A sleeve is needed around the holding brake at the back of a servo motor, between an end cap at height 0 and the motor's rear shield at 32 mm.
- Cap and shield each enter it with a 72 mm spigot, at most 3 mm long.
- Four M4 screws run from cap to shield at (−20.5, 35) mm and its quarter turns.
- The outside continues the motor frame: 80 mm square, with the corners open for M5 screws and their driver on a 90 mm circle.
- The brake is 60 mm across; leads run beside it.
- A cable outlet, 34 mm wide, sits flat on the +x side. Signal leads pass out at 12 mm height. M3 screws hold the outlet at 7.5 mm, 13.5 mm either side of the middle, and at 26.2 mm, 12.3 mm either side.
- Indoor, IP40. 400 a year.

The section is the same along the whole length, and the motor frame needs the same outline, so one extruded 6063 profile can serve both. The housing is a 32 mm slice, sawn, faced, bored and anodised.

The 72.05 mm bore takes both spigots and leaves 6 mm around the brake for leads. The wall is 4 mm at the middle of each flat and thickens toward the corners. There it has room for the four 4.5 mm through holes, with 2.3 mm left to the bore. Notches of 5.5 mm radius keep the corners open for the M5 screws' 8.5 mm heads.

The outlet's M3 threads also profit from the thicker wall: off the middle they find more than 6 mm of metal. An 18 × 16 mm window with rounded corners lets the signal leads out, and leaves 4 mm beside the nearest threads.

CAD program (CadQuery, mm):

```python
"""Brake housing."""

import math
import cadquery as cq

BREAK = 0.5  # edge break and lead-in
CLEAR = {3: 3.4, 4: 4.5, 5: 5.5, 6: 6.6}  # ISO 273 clearance holes
RECESS_DEPTH = 22
MOUNT_PCD = 90
MOTOR_W, NOTCH_R, RIB_R = 80, 5.5, 4  # the corner notches centre on the mounting screws
FRAME_L = 51.5
SHIELD_T = 10.5
HOUSING_L = 32
FLANGE_T = 10
X_FLANGE = RECESS_DEPTH - FLANGE_T
X_FRAME = X_FLANGE - FRAME_L
X_SHIELD = X_FRAME - SHIELD_T
X_HOUSING = X_SHIELD - HOUSING_L
TIE_M, TIE_ALONG, TIE_OUT = 4, 20.5, 35  # screws in the corner ribs
MOTOR_BORE = 72.05
WINDOW_R = 3.5
WINDOW_L, WINDOW_W = 18, 16  # under the signal socket
X_OUTLET = -93
X_SIGNAL = -70
OUTLET_M, X_OUTLET_SCREWS, OUTLET_SCREW_ROWS = 3, -74.5, 27
X_POWER = -43.5
POWER_SCREW_PITCH = 24.6


def around(radius, angles):
    return [(radius * math.cos(math.radians(a)), radius * math.sin(math.radians(a))) for a in angles]


def circle_of(pcd, count, start=0):
    return around(pcd / 2, [start + 360 * k / count for k in range(count)])


def pinwheel(x, y):
    return [(x, y), (-y, x), (-x, -y), (y, -x)]


MOUNT_HOLES = circle_of(MOUNT_PCD, 4, 45)
CAP_HOLES = pinwheel(-TIE_ALONG, TIE_OUT)
OUTLET_HOLES = [(X_OUTLET_SCREWS - X_OUTLET, side * OUTLET_SCREW_ROWS / 2) for side in (-1, 1)]
POWER_HOLES = [(X_POWER - X_OUTLET + end * POWER_SCREW_PITCH / 2, side * POWER_SCREW_PITCH / 2) for end in (-1, 1) for side in (-1, 1)]
HOUSING_SIDE_HOLES = OUTLET_HOLES + POWER_HOLES[:2]


def half_section(section):
    return cq.Workplane("XZ").polyline([(d / 2, z) for d, z in section]).close()


def motor_body(length):
    side, notch = MOTOR_W / 2, MOUNT_HOLES[0][0] - NOTCH_R
    return (
        cq.Workplane("XY")
        .rect(MOTOR_W, 2 * notch)
        .extrude(length)
        .union(cq.Workplane("XY").rect(2 * notch, MOTOR_W).extrude(length))
        .edges("|Z")
        .filter(lambda e: max(abs(e.Center().x), abs(e.Center().y)) < side - 1)
        .fillet(NOTCH_R)
        .edges("|Z")
        .filter(lambda e: max(abs(e.Center().x), abs(e.Center().y)) > side - 0.01)
        .fillet(RIB_R)
    )


def outlet_side(x_piece):
    """The housing's +x side, seen from outside; x_piece is the place of the housing's origin along the motor's axis. The sketch's x runs along that axis from the outlet's rear end."""
    return cq.Plane(origin=(MOTOR_W / 2, 0, X_OUTLET - x_piece), xDir=(0, 0, 1), normal=(1, 0, 0))


bore = half_section([(0, 0), (MOTOR_BORE + 2 * BREAK, 0), (MOTOR_BORE, BREAK), (MOTOR_BORE, HOUSING_L - BREAK), (MOTOR_BORE + 2 * BREAK, HOUSING_L), (0, HOUSING_L)]).revolve(360, (0, 0), (0, 1))
cap_holes = cq.Workplane("XY").pushPoints(CAP_HOLES).circle(CLEAR[TIE_M] / 2).extrude(HOUSING_L)
window = (
    cq.Workplane(outlet_side(X_HOUSING))
    .center(X_SIGNAL - X_OUTLET, 0)
    .rect(WINDOW_L, WINDOW_W)
    .extrude(-MOTOR_W / 4)
    .edges("|X")
    .fillet(WINDOW_R)
)
side_holes = (
    cq.Workplane(outlet_side(X_HOUSING))
    .pushPoints(HOUSING_SIDE_HOLES)
    .circle(OUTLET_M / 2)
    .extrude(-MOTOR_W / 4)
)

result = motor_body(HOUSING_L).cut(bore).cut(cap_holes).cut(window).cut(side_holes)
```
